Job: the plate that joins a robot's cast base to its welded stand. Datum is the plate's centre.

Below it is a square frame of 140 mm tubes, 820 mm over the outside, to which it is welded. Above it the base stands on four pads, each 124 × 264 mm, lying across the diagonals 390 mm from the centre. Eight M20 screws hold the base, at (±250, ±350) and (±350, ±250), each tightened to 130 kN. They reach 32 mm below the pads, into 25 mm holes in the tops of the tubes, which also give the tap room.

Fitters must reach screws on a 270 mm circle, and a cable clamp 225 mm from the centre, from below. A 520 mm square sheet cover closes that way, held from underneath by M6 screws at (±200, ±200).

The robot tips the plate with up to 30 kN·m. The pads must bear flat after welding. People touch the edges. 400 a year.

Welding pulls any plate out of flat, so the seats have to be cut afterwards. I start from 32 mm S235 plate, plasma-cut to 820 mm square, and face 2 mm off in four lanes, 136 mm wide, across the corners. That leaves 30 mm under the base's pads. The lanes run out over the edges, so the cutter passes straight through.

The M20 threads go through the full 30 mm. A preload of 130 kN on roughly 1,500 mm² of thread gives 87 MPa of shear, which mild steel bears. Tipping adds only 30 × 0.43 / 0.74 = 17 kN to the worst screw.

A 480 mm hole gives access to the screws and the clamp. Four M6 threads, 16 mm deep, take the cover from below.

The upper outer edge has a 2.5 mm chamfer, so 0.5 mm of it remains where the lanes run out. The edges of the underside and of the hole have 1 mm. The steps along the lanes, 2 mm high and two to a lane, are cut after those chamfers and would stay sharp where people touch them. So their eight upper edges get 0.5 mm after facing. The outer step of each lane meets the plate's sides in two acute ends, which are broken with a file.

The model, in CadQuery:

```python
"""Pedestal top. The origin is the centre of its underside, with Z up."""

import math
import cadquery as cq

LEAD_IN = 1
PITCH = {6: 1}  # ISO 261
DRILL_POINT = 140
PEDESTAL_W = 820
TUBE_R = 15
TOP_T = 30
TOP_FACING, TOP_SEAT = 2, (136, 540)  # a lane across each corner of the top is faced after welding, for the base's four pads
TOP_BEVEL = TOP_FACING + 0.5  # round the top's upper edge, so that some is left where the lanes run out
STEP_BEVEL = 0.5  # along the lanes' steps, after facing; the outer steps' acute ends are broken with a file
HATCH_D = 480
COVER_SCREWS = 400
BASE_BOLT = (250, 350)
BASE_PAD_R = 390


def grid(xs, ys):
    return [(x, y) for x in xs for y in ys]


def both(v):
    return (-v, v)


def point_length(d, angle=DRILL_POINT):
    return d / 2 / math.tan(math.radians(angle / 2))


def tapped(m, thread, spots):
    """Blind tapped holes that go up from the underside."""
    d, depth = m - PITCH[m], thread + 3 * PITCH[m]
    hole = (
        cq.Workplane("XZ")
        .polyline([
            (0, 0), (m / 2, 0), (m / 2, thread), (d / 2, thread),
            (d / 2, depth), (0, depth + point_length(d)),
        ])
        .close()
        .revolve(360, (0, 0), (0, 1))
        .val()
    )
    return cq.Workplane("XY").pushPoints(spots).eachpoint(lambda loc: hole.moved(loc))


BASE_BOLTS = grid(*map(both, BASE_BOLT)) + grid(*map(both, BASE_BOLT[::-1]))
COVER_SPOTS = grid(*[both(COVER_SCREWS / 2)] * 2)

top = (
    cq.Workplane("XY")
    .box(PEDESTAL_W, PEDESTAL_W, TOP_T + TOP_FACING, centered=(True, True, False))
    .edges("|Z").fillet(TUBE_R)
    .faces(">Z").edges().chamfer(TOP_BEVEL)
    .cut(cq.Workplane("XY").circle(HATCH_D / 2).extrude(TOP_T + TOP_FACING))
    .faces("<Z").edges().chamfer(LEAD_IN)
    .faces(">Z").edges(cq.selectors.RadiusNthSelector(-1)).chamfer(LEAD_IN)
)

top_seats = (
    cq.Workplane("XY", origin=(0, 0, TOP_T))
    .polarArray(BASE_PAD_R, 45, 360, 4)
    .rect(*TOP_SEAT)
    .extrude(TOP_FACING + 1)
)
base_holes = cq.Workplane("XY").pushPoints(BASE_BOLTS).circle(20 / 2).extrude(TOP_T + 1)

top = top.cut(top_seats).cut(base_holes).cut(tapped(6, 16, COVER_SPOTS))

# of the upper rims, only the steps run diagonally
result = top.edges(">Z").edges("|(1,1,0) or |(1,-1,0)").chamfer(STEP_BEVEL)
```
